When a stair climber's folding column stands upright, a steel heel on each side of it rests on a fixed stop, and a hook closes round the same stop. This part is that stop. Distances are from the machine's middle plane. Two frame plates that can hold it lie at 91 to 96 mm and at 113 to 117 mm, and can be cut to suit it. The heel bears at 82 to 89 mm with up to 10.4 kN, square to the part's axis. The hook lies at 77 to 81 mm, slides over the part as it snaps shut, and must not slip off its end. Each machine has two, so 600 a year.

Heel and hook both want a round seat, so the stop is a plain pin, held in two plates and free at its inner end. Passing through both plates, it is held square without relying on one thin weld.

The heel's force acts 85.5 mm from the middle, 8 mm from the middle of the first plate's thickness, where the pin bends most. That is 10.4 kN x 8 mm = 83 N m. A 16 mm pin has 402 mm³ of section modulus, so it sees 207 MPa, under the 355 MPa yield of S355.

Its 43 mm length runs from the outer face of the second plate to 3 mm past the hook, so the hook can't wander off. The free end has a 1 mm chamfer, and the other stays square for its weld. It is turned from bright bar, parted off, and painted with the frame after welding.

CAD program (FreeCAD, mm):

```python
"""Catch pin. z = 0 is its outer end, 117 mm from the machine's middle plane; z runs toward the middle."""

import FreeCAD as App
import Part
from FreeCAD import Vector

PIVOT_PLATE_Y, PIVOT_PLATE_T = 113, 4  # the second frame plate's inner face, and its thickness
COLUMN_HALF = 85
COLUMN_T = 3
COLUMN_IN = COLUMN_HALF - COLUMN_T
CATCH_D = 16
LATCH_T = 4
LATCH_PLAY = 1
LATCH_Y = COLUMN_IN - LATCH_PLAY  # the hooks' outer faces
CATCH_L = PIVOT_PLATE_Y + PIVOT_PLATE_T - LATCH_Y + LATCH_T + 3

pin = Part.makeCylinder(CATCH_D / 2, CATCH_L)
pin = pin.makeChamfer(1, [e for e in pin.Edges if e.CenterOfMass.z > CATCH_L - 0.01])

result = pin
Part.show(result)
```
